- Last gear of a toy car's drive; turns one wheel's shaft. Four per car, 80,000 a year.
- Datum: z along the shaft, outward from the car's centre plane.
- Driven by a 20-tooth pinion, module 0.8, 20 degree pressure angle, at 33.6 mm centres, with teeth from z 47 to 52.2. The reduction here is 3.2:1.
- That pinion's larger gear turns between z 43.5 and 47, and its tips pass 6.8 mm from the shaft's axis.
- Shaft: 4 mm, knurled next to a 6.5 mm collar whose inner face is at z 51.2.
- A fixed thrust face, 8 mm across, stands at z 39.6, on a plate whose surface is at z 38.
- The surrounding trough has a 27.5 mm radius.
- Torque: up to 0.36 N m at stall; about 65 rpm.
- Light grease, some dust, no seal.

A 3.2:1 step from 20 teeth needs 64. At module 0.8 that makes 52.8 mm over the tips and leaves 1.1 mm to the trough. The stall torque puts 0.36 / 0.0256 = 14 N on a tooth. A 4 mm face carries this at about 10 MPa, well within what acetal bears, and acetal gears run well together when greased. Injection moulding forms teeth, web and hub in one shot.

The disc is thinned to a 1.6 mm web with six 10 mm holes, so that no section is much thicker than the 1.8 mm rim. The hub is only 8 mm across, because the neighbouring gear sweeps past it. It runs in to z 39.8, which leaves 0.2 mm to the thrust face.

Only the outer 6 mm of the bore, at 3.96 mm, grips the knurl. The rest is 4.2 mm and slides over the shaft freely. The gate sits on a small pad beside the hub, short of the neighbour's tips and clear of the thrust face.

CAD program (build123d, mm):

```python
"""Wheel gear."""

import functools
import math
from collections import namedtuple
from build123d import *

BORE_DRAFT = 0.6
LEAD_IN = 0.3
PRESSURE_ANGLE, THINNING = 20, 0.08
Teeth = namedtuple("Teeth", "count module shift w0 w1")
FINAL = Teeth(64, 0.8, 0, 47.9, 51.9)
GEAR_HUB_W0 = 39.8
GEAR_HUB_W1 = 52.4
GEAR_WEB = 1.6
KNURL = 6
GATE_PAD, PIN_GATE_R, AXLE_GATE_R = 1.6, 3.9, 5.2  # each gear is fed through a pad beside its hub, 1.8 clear of the plate
COLLAR_W = GEAR_HUB_W1 - 1.2
SHAFT_D = 4
RUNNING, TIGHT = 0.2, 0.04
BASE = (Align.CENTER, Align.CENTER, Align.MIN)


def post(d, z0, z1, mode=Mode.ADD, draft=BORE_DRAFT):
    """A round boss or cored hole, d across at z0, that narrows toward z1."""
    end = d / 2 - abs(z1 - z0) * math.tan(math.radians(draft))
    radii = (d / 2, end) if z1 > z0 else (end, d / 2)
    with Locations((0, 0, min(z0, z1))):
        if draft:
            Cone(*radii, abs(z1 - z0), align=BASE, mode=mode)
        else:
            Cylinder(d / 2, abs(z1 - z0), align=BASE, mode=mode)


def disc(d, z0, z1, mode=Mode.ADD):
    post(d, z0, z1, mode, draft=0)


def cored(d, waist, *mouths):
    """A moulded bore, d across at its waist, that widens toward each mouth and ends in a lead-in."""
    for mouth in mouths:
        post(d, waist, mouth, Mode.SUBTRACT, -BORE_DRAFT)
        lead_in(d + 2 * abs(mouth - waist) * math.tan(math.radians(BORE_DRAFT)), mouth, waist)


def lead_in(d, mouth, toward, size=LEAD_IN):
    post(d + 2 * size, mouth, mouth + math.copysign(2 * size, toward - mouth), Mode.SUBTRACT, 45)


def rise(sketch, z0, z1, mode=Mode.ADD, draft=0):
    """Extrudes a sketch from z0 to z1, narrowing by the draft."""
    faces = [Pos(0, 0, z0) * (face if face.normal_at().Z * (z1 - z0) > 0 else -face) for face in sketch.faces()]
    extrude(faces, amount=abs(z1 - z0), taper=draft, mode=mode)


def rib(x0, x1, y0, y1, z0, z1, mode=Mode.ADD, draft=BORE_DRAFT):
    """A drafted block with its root at z0."""
    with BuildSketch() as plan:
        with Locations(((x0 + x1) / 2, (y0 + y1) / 2)):
            Rectangle(abs(x1 - x0), abs(y1 - y0))
    rise(plan.sketch, z0, z1, mode, draft)


def root_d(g):
    return g.module * (g.count - 2.5 + 2 * g.shift)


def toothed(g):
    """Involute teeth, the first on +x; the tips of gears with fewer than 12 teeth are shortened to keep a land."""
    alpha, pitch = math.radians(PRESSURE_ANGLE), g.module * g.count / 2
    base, root = pitch * math.cos(alpha), root_d(g) / 2
    tip = pitch + g.module * (1 + g.shift - (0.2 if g.count < 12 else 0))
    involute = lambda a: math.tan(a) - a

    def flank(r, side):
        half = (math.pi / 2 + 2 * g.shift * math.tan(alpha)) / g.count - THINNING / (2 * pitch) + involute(alpha) - involute(math.acos(min(base / r, 1)))
        return r * math.cos(half), side * r * math.sin(half)

    foot, step = max(base, root), 360 / g.count
    with BuildLine() as tooth:
        for side in -1, 1:
            ThreePointArc(flank(foot, side), flank((foot + tip) / 2, side), flank(tip, side))
            if foot > root:
                Line(flank(root, side), flank(foot, side))
        Line(flank(tip, -1), flank(tip, 1))
        Line(flank(root, 1), Vector(flank(root, -1)).rotate(Axis.Z, step))
    with BuildSketch() as wheel:
        add(Face(Wire([edge.rotate(Axis.Z, k * step) for k in range(g.count) for edge in tooth.edges()])))
    rise(wheel.sketch, g.w0, g.w1)


def webbed(g, hub, holes=0, hole_d=0, gate_r=PIN_GATE_R, hub_end=GEAR_HUB_W1):
    """Thins a gear to a central web with six holes on the radius `holes`, and adds its hub and the pad for its gate."""
    middle = (g.w0 + g.w1) / 2
    disc(root_d(g) - 3.6, g.w0, middle - GEAR_WEB / 2, Mode.SUBTRACT)
    disc(root_d(g) - 3.6, middle + GEAR_WEB / 2, g.w1, Mode.SUBTRACT)
    if holes:
        with PolarLocations(holes, 6):
            disc(hole_d, g.w0, g.w1, Mode.SUBTRACT)
    post(hub, middle, GEAR_HUB_W0)
    post(hub, middle, hub_end)
    rib(hub / 2 - 0.5, gate_r + GATE_PAD / 2, -GATE_PAD / 2 - 0.1, GATE_PAD / 2 + 0.1, middle, GEAR_HUB_W0)


@functools.cache
def make_wheel_gear():
    with BuildPart() as p:
        toothed(FINAL)
        webbed(FINAL, 8, 15.5, 10, AXLE_GATE_R, COLLAR_W)
        disc(SHAFT_D - TIGHT, COLLAR_W - KNURL, COLLAR_W, Mode.SUBTRACT)
        lead_in(SHAFT_D - TIGHT, COLLAR_W, GEAR_HUB_W0)
        cored(SHAFT_D + RUNNING, COLLAR_W - KNURL, GEAR_HUB_W0)
    return p.part


result = make_wheel_gear()
```
